- Joins a high-vacuum valve to the turbo pump under it with a metal seal.
- Datum: this part's lower face and the pump's axis.
- Pump side: a CF200 flange, 254 mm across, with 24 M8 threads on 231.8 mm. Between the flanges lies a copper gasket, 222.05 x 203.4 x 2 mm.
- Valve side: a 304 neck tube, 211 mm outside and 203 mm inside, begins 20.5 mm above the datum.
- The valve's body, 240 mm across, overhangs the screws. Its underside is 73.3 mm above the datum, and the screws must go in beneath it.
- Gas passage: 200 mm.
- Load: it carries the valve. Air pressure adds 0.101 MPa x 36,900 mm² = 3.7 kN, which presses the joint together.
- High vacuum inside, baking at up to 120 °C. The gasket is renewed at each opening.
- One per station, 120 a year.

This is a standard CF200 flange on its lower side, turned from 304. A knife edge of 216.9 mm bites into the softer copper, and the 222.2 mm wall round it centres the gasket. The tip lies 0.65 mm below the face. With the tips just touching the gasket, the flanges are 2 - 2 x 0.65 = 0.7 mm apart, so each edge can bite up to 0.35 mm before metal meets metal.

The flange is 24.5 mm thick, which leaves 48.8 mm under the valve's body. Screws on its top face would have to be 40 mm long, or 48 with their heads, and would barely go in. The heads are therefore sunk 9 mm. Screws of 30 mm then suffice and have about 10 mm to spare.

The neck stands in a socket 211.4 mm wide and 4 mm deep, which centres it for welding. The 200 mm bore is narrower than the neck's, so the tube rests on a ledge.

CAD program (build123d, mm):

```python
"""Valve foot."""

import math
from collections import namedtuple
from build123d import *

Screw = namedtuple("Screw", "size length")


def polar(radius, angle):
    return radius * math.cos(math.radians(angle)), radius * math.sin(math.radians(angle))


def circle(diameter, count, start=0):
    return [polar(diameter / 2, start + 360 * k / count) for k in range(count)]


def tan(angle):
    return math.tan(math.radians(angle))


SINK = {3: 6.5, 4: 8, 5: 10, 6: 11, 8: 14, 10: 18}
WELD_GAP = 0.4
CENTRE = [(0, 0)]
CF_D, CF_T, CF_WALL, CF_KNIFE, CF_TIP, CF_FLOOR = 254, 24.5, 222.2, 216.9, 0.65, 1.2
CF_HOLES, CF_HOLE_D, CF_SCREW, CF_SEAT = circle(231.8, 24, 7.5), 8.4, Screw(8, 30), 15.5
BORE = 200
NECK_D = 211
WELD_SOCKET = 4


def turn(profile, mode=Mode.ADD, on=Plane.XY):
    """Revolves (radius, height) or (radius, height, corner radius) points about the plane's normal."""
    revolve(outline(profile, Plane(on.origin, on.x_dir, -on.y_dir)), Axis(on.origin, on.z_dir), mode=mode)


def outline(points, on=Plane.XY):
    with BuildSketch(on) as sketch:
        with BuildLine():
            Polyline(*[point[:2] for point in points], close=True)
        make_face()
        for x, y, radius in (point for point in points if len(point) == 3):
            fillet(sketch.vertices().sort_by_distance((x, y, 0))[0], radius)
    return sketch.sketch


def disc(d, z0, z1, at=CENTRE, on=Plane.XY, bore=0, mode=Mode.ADD):
    with BuildSketch(on.offset(z0)) as sketch:
        with Locations(*at):
            Circle(d / 2)
            if bore:
                Circle(bore / 2, mode=Mode.SUBTRACT)
    extrude(sketch.sketch, z1 - z0, dir=on.z_dir, mode=mode)


def drill(d, z0, z1, at=CENTRE, on=Plane.XY, bore=0):
    disc(d, z0, z1, at, on, bore, Mode.SUBTRACT)


def cf_flange(face, way):
    """The profile of an ISO 3669 CF200 flange from the bore over the knife edge to the back of the rim."""
    gutter = CF_TIP + (CF_WALL - CF_KNIFE) / 2 * tan(20)
    points = [(BORE, CF_FLOOR), (CF_KNIFE - 0.6, CF_FLOOR), (CF_KNIFE, CF_TIP), (CF_WALL, gutter), (CF_WALL, 0), (CF_D - 1, 0), (CF_D, 0.5), (CF_D, CF_T)]
    return [(d / 2, face + way * z) for d, z in points]


with BuildPart() as piece:
    turn([*cf_flange(0, 1), (BORE / 2, CF_T)])
    drill(NECK_D + WELD_GAP, CF_T - WELD_SOCKET, CF_T)
    drill(SINK[CF_SCREW.size], CF_T, CF_SEAT, CF_HOLES)
    drill(CF_HOLE_D, 0, CF_SEAT, CF_HOLES)

result = piece.part
```
